This is the back and both sides of a breaker's outdoor mechanism box (IP54, 1,500 a year); floor, sloping roof and a foam-sealed front door complete it. From the 25 mm main shaft's axis, seen from the front, the back lies on four bosses for M8 at (−61,33), (173,24), (267,−41) and (−65,−22), with the mechanism's spacers against its other face, and is passed by the shaft in a grommet for a 30 mm hole, a 20 mm tube at (147,17) and an 8 mm finger moving from (103,11) to (109,11); a 30 mm plastic disc rides on the finger, against the back's inner face, and keeps its slot shut. The mechanism fills −75 to 283 mm across, −227 to 55 mm in height and 151 mm forward of the bosses; 10 mm door bosses enter both sides 143 mm forward and 39 mm up, a hook stick may pull the floor down with 400 N, and our deburring drum takes pieces up to about 300 mm.

Back and sides are one sheet with two bends, so no upright corner seam has to be welded and kept tight against rain. It is 1.9 mm mild steel, laser-cut, folded and painted.

Thin sheet is enough because the back is clamped between bosses and spacers: the mechanism's forces pass straight through it. It carries only floor, roof, door and the pull of the hook stick.

- **Size:** 367 mm wide and 153 mm deep outside, which leaves 2 mm in front of the mechanism and 2 to 3 mm at its sides.
- **Top:** cut to fall 25 mm toward the front, so that a flat roof sheds water.
- **Holes:** 9 mm for the M8 bolts, 20.5 mm for the tube, and a 19 × 11 mm slot that clears the finger over its 6 mm of travel.
- **Edges:** at about 320 mm high the piece is too long for the drum. Its front and bottom edges get a 0.3 mm break by brush.

CAD program (OpenSCAD, mm):

```openscad
// Box shell. Back and sides in one, with the front toward -y.
// Origin at the foot of the back's outer face, 63 to the right of the main shaft's axis and 231 below it.

$fn = 96;
eps = 0.1;

BOX_T = 1.9;
EDGE_BREAK = 0.3;  // pieces that are too long or too limp for the tumbler have their cut edges brushed
WIRE_TUBE = [84, 490];
MAIN = [-63, 473];
LOCK_STROKE = 6;
FINGER = [40, 484];
FINGER_D = 8;
BOX_X = [-143, 224];
BOX_BACK = -300;
BOX_FRONT = -453;
BOX_Z = 242;
ROOF_Z = [562, 537];  // top of the sides, at the back and at the front
DOOR_SCREW = [-443, 512];
BOX_BOLTS = [[-124, 506], [110, 497], [204, 432], [-128, 451]];

ROOF_SLOPE = atan2(ROOF_Z[0] - ROOF_Z[1], BOX_BACK - BOX_FRONT);

depth = BOX_FRONT - BOX_BACK;
width = BOX_X[1] - BOX_X[0];
height = ROOF_Z[0] - BOX_Z - 4 * tan(ROOF_SLOPE);
bend = 2 + BOX_T;  // outer radius of the bends

// Plan of the box at a distance inside its outer face; it runs on past the front.
module plan(inset) {
    offset(r = bend - inset)
        translate([BOX_X[0] + bend, depth - bend])
            square([width - 2 * bend, -depth]);
}

// Widens the foot of the cavity, to break the inner edge.
module flare() {
    hull() {
        translate([0, 0, -2 * eps])
            linear_extrude(eps) plan(BOX_T - EDGE_BREAK - eps);
        translate([0, 0, EDGE_BREAK - eps])
            linear_extrude(eps) plan(BOX_T);
    }
}

// Opens the front and breaks the upright edges of both sides.
module front_cut() {
    x0 = BOX_X[0];
    x1 = BOX_X[1];
    y = depth + EDGE_BREAK + 1;
    translate([0, 0, -1])
        linear_extrude(height + 2)
            polygon([
                [x0 - 1, depth - 10],
                [x0 - 1, y],
                [x0 + EDGE_BREAK, depth],
                [x0 + BOX_T - EDGE_BREAK, depth],
                [x0 + BOX_T + 1, y],
                [x1 - BOX_T - 1, y],
                [x1 - BOX_T + EDGE_BREAK, depth],
                [x1 - EDGE_BREAK, depth],
                [x1 + 1, y],
                [x1 + 1, depth - 10]
            ]);
}

module bent_sheet() {
    difference() {
        hull() {
            linear_extrude(height) plan(EDGE_BREAK);
            translate([0, 0, EDGE_BREAK])
                linear_extrude(height - 2 * EDGE_BREAK) plan(0);
        }
        translate([0, 0, -1])
            linear_extrude(height + 2) plan(BOX_T);
        flare();
        translate([0, 0, height]) mirror([0, 0, 1]) flare();
        front_cut();
    }
}

// Cuts an (x, z) outline through the back.
module through_back() {
    translate([0, eps, 0])
        rotate([90, 0, 0])
            linear_extrude(BOX_T + 2 * eps) children();
}

difference() {
    bent_sheet();

    // slope of the roof
    translate([0, 0, ROOF_Z[0] - BOX_Z])
        rotate([ROOF_SLOPE, 0, 0])
            translate([BOX_X[0] - 1, depth - 20, 0])
                cube([width + 2, 30 - depth, 40]);

    through_back() {
        for (p = BOX_BOLTS)
            translate([p[0], p[1] - BOX_Z]) circle(d = 9);
        translate([MAIN[0], MAIN[1] - BOX_Z]) circle(d = 30);
        translate([WIRE_TUBE[0], WIRE_TUBE[1] - BOX_Z]) circle(d = 20.5);

        translate([FINGER[0] + LOCK_STROKE / 2, FINGER[1] - BOX_Z])
            hull()
                for (way = [-1, 1])
                    translate([way * (LOCK_STROKE + 2) / 2, 0])
                        circle(d = FINGER_D + 3);
    }

    translate([BOX_X[0] - 1, DOOR_SCREW[0] - BOX_BACK, DOOR_SCREW[1] - BOX_Z])
        rotate([0, 90, 0])
            cylinder(r = 5.1, h = width + 2);
}
```
